This part guides a drone's slide-in battery and carries the circuit board above it. Datum: floor under the craft's middle, z up, y to the tail.

- Pack: 27.2 wide, z 12 to 24, nose at y -10, entering from the tail. It weighs 30 g and hits its end stop with 30 N in a crash.
- Board: underside z 27.8, holes for 1.4 mm screws at x ±12, y -13.5 and 34.5; a push switch at (0, 16).
- Its battery plug, 9 x 3.6, hangs at y -12.3 down to z 19.5; the blades reach y -6.
- Lower shell: screw bosses at (±13, 6.7), tops z 6.6, for 1.2 mm screws from below; ledges at z 10.9, y 24.5 and 44; upright ribs 1.2 thick at y -12.6 and 16, from x ±14 outward, tops z 17.
- Shell sides at z 11: x ±15.6 near the bosses, ±15.15 behind y 13.
- 100,000 a year.

An inverted channel does both jobs: its roof carries the board and its sides guide the pack with 0.25 mm of play each. It is ABS, injection moulded, with 1 mm walls and open ends, so it leaves two mould halves without slides.

Two small screws alone shouldn't take a 30 N crash. The side walls are therefore notched over the shell's four ribs with 0.05 mm of play, and the ribs take the push. Two stops come down from the roof to z 16. They join the side walls as well, and leave the middle free for the plug, which passes a window in the roof.

The last 3 mm of the bay flare by about half a millimetre to catch the pack's nose. Four posts hold the board's corners, and a fifth stands under the switch, so a finger doesn't bend the board.

The feet for the screws reach 1 mm thick under the pack. A window above each lets the upper mould half form its top.

CAD program (CadQuery, mm):

```python
"""Cradle."""

import math
import cadquery as cq

WALL = 1.2  # shells
THIN = 1.0
DRAFT = 0.6
SEAM = 0.05  # play at a stop or a closed seam
FIT = 0.1  # on each side of a moulding that another one locates
TAP = {1.2: (0.95, 1.4, 2.5), 1.4: (1.1, 1.6, 2.9)}  # thread-forming screws: pilot, clearance hole, counterbore
BELLY_SCREW = (13, 6.7, 5.4)
PACK_HALF, PACK_Y, PACK_Z, PACK_PLAY = 13.6, (-10, 63.4), (12, 24), 0.25  # its last 10 stand out of the tail, to be gripped
PACK_RAMP = (3, 0.8)
FLARE = 0.55
CONTACT = (0.5, 4.5, 2)
KEY_Y, KEY_TOP = (-12.6, 16), 17  # ribs on the lower shell's sides that key the cradle against a crash
CRADLE_Y, DECK_Z, RAIL_Z = (-16.3, 50), PACK_Z[1] + PACK_PLAY, PACK_Z[0] - 0.1
BOARD_Y = 10.5
BOARD_Z = 27.8
BOARD_HOLES = (24, 48)
PLUG_Y = -12.3
PLUG = (9, 3.6)
BUTTON_Y = 16
BOARD_SCREWS = [(side * BOARD_HOLES[0] / 2, BOARD_Y + end * BOARD_HOLES[1] / 2) for side in (1, -1) for end in (1, -1)]


def lean(height, draft=DRAFT):
    return abs(height) * math.tan(math.radians(draft))


def peg(points, root, tip, d):
    """Drafted bosses or core pins along z, d across at their tips."""
    cone = cq.Solid.makeCone(d / 2 + lean(tip - root), d / 2, abs(tip - root), cq.Vector(0, 0, root), cq.Vector(0, 0, tip - root))
    return cq.Workplane("XY").pushPoints(points).eachpoint(lambda loc: cone.moved(loc))


def pilot(points, mouth, end, size):
    """The drafted holes that thread-forming screws of this size bite into."""
    return peg(points, mouth, end, TAP[size][0] - lean(end - mouth))


def rib(x0, x1, y0, y1, root, tip, draft=DRAFT):
    """A drafted rib or pocket along z, with these sizes at its tip."""
    grow = lean(tip - root, draft)
    return (
        cq.Workplane("XY", origin=((x0 + x1) / 2, (y0 + y1) / 2, root))
        .rect(x1 - x0 + 2 * grow, y1 - y0 + 2 * grow)
        .workplane(offset=tip - root)
        .rect(x1 - x0, y1 - y0)
        .loft(ruled=True)
    )


def pair(shape):
    """The shape, and its mirror image on the right side."""
    return shape.union(shape.mirror("YZ"))


def cradle_body(inset, bottom):
    half = PACK_HALF + PACK_PLAY + THIN - inset
    return rib(-half, half, CRADLE_Y[0] - 5 * inset, CRADLE_Y[1] + 5 * inset, bottom, DECK_Z + THIN - inset)


def cradle_mouth(bottom):
    """The flare that takes the pack's nose."""
    half, sections = PACK_HALF + PACK_PLAY, []
    for y, grow in ((CRADLE_Y[1] - PACK_RAMP[0], -FIT), (CRADLE_Y[1] + 0.2, FLARE)):
        side = [(half + grow, DECK_Z + grow), (half + grow + lean(DECK_Z - bottom), bottom)]
        points = [cq.Vector(x, y, z) for x, z in side] + [cq.Vector(-x, y, z) for x, z in side[::-1]]
        sections.append(cq.Wire.makePolygon(points, close=True))
    return cq.Workplane(obj=cq.Solid.makeLoft(sections, True))


def make_cradle():
    """Roof and sides of the battery's bay; it carries the main board."""
    (bx, by, bz), wall, foot = BELLY_SCREW, PACK_HALF + PACK_PLAY, RAIL_Z - THIN
    feet = [(bx, by), (-bx, by)]

    cradle = cradle_body(0, foot).cut(cradle_body(THIN, foot)).cut(cradle_mouth(foot - 1))
    for y in KEY_Y:
        key = rib(PACK_HALF + 0.4 - 20 * SEAM, 16.4, y - WALL / 2 - SEAM, y + WALL / 2 + SEAM, foot - 1, KEY_TOP, draft=1)
        cradle = cradle.cut(pair(key))

    cradle = (
        cradle
        .union(pair(rib(7, wall + 0.4, PACK_Y[0] - WALL, PACK_Y[0] - 0.15, DECK_Z + 0.5, PACK_Z[0] + 4)))  # stops for the pack
        .union(peg(BOARD_SCREWS, DECK_Z + 0.5, BOARD_Z, 3.2))
        .union(peg([(0, BUTTON_Y)], DECK_Z + 0.5, BOARD_Z, 2))  # bears the board under the switch
        .cut(pilot(BOARD_SCREWS, BOARD_Z, DECK_Z, 1.4))
    )

    # two feet under the pack, with a window over each for the mould
    column = rib(bx - 2.2, wall + lean(DECK_Z - foot), by - 2.6, by + 2.6, DECK_Z + 2, foot)
    sole = cq.Workplane("XY", origin=(bx - 1.9, by, foot)).box(wall + 0.5 - (bx - 1.9), 4, RAIL_Z - foot, centered=(False, True, False))
    cradle = (
        cradle
        .union(pair(rib(wall + 0.5, wall + THIN + 0.35, by - 3.6, by + 3.6, foot, DECK_Z + THIN)))
        .cut(pair(column))
        .union(pair(sole))
        .union(peg(feet, foot, bz + WALL, 2.9))
        .cut(pilot(feet, bz + WALL, RAIL_Z, 1.2))
    )

    plug = rib(-PLUG[0] / 2 - 0.2, PLUG[0] / 2 + 0.2, PLUG_Y - PLUG[1] / 2 - 0.1, PLUG_Y + PLUG[1] / 2 + CONTACT[1] + 0.4, DECK_Z + 2, DECK_Z - 1, draft=0)
    return cradle.cut(plug)


result = make_cradle()
```
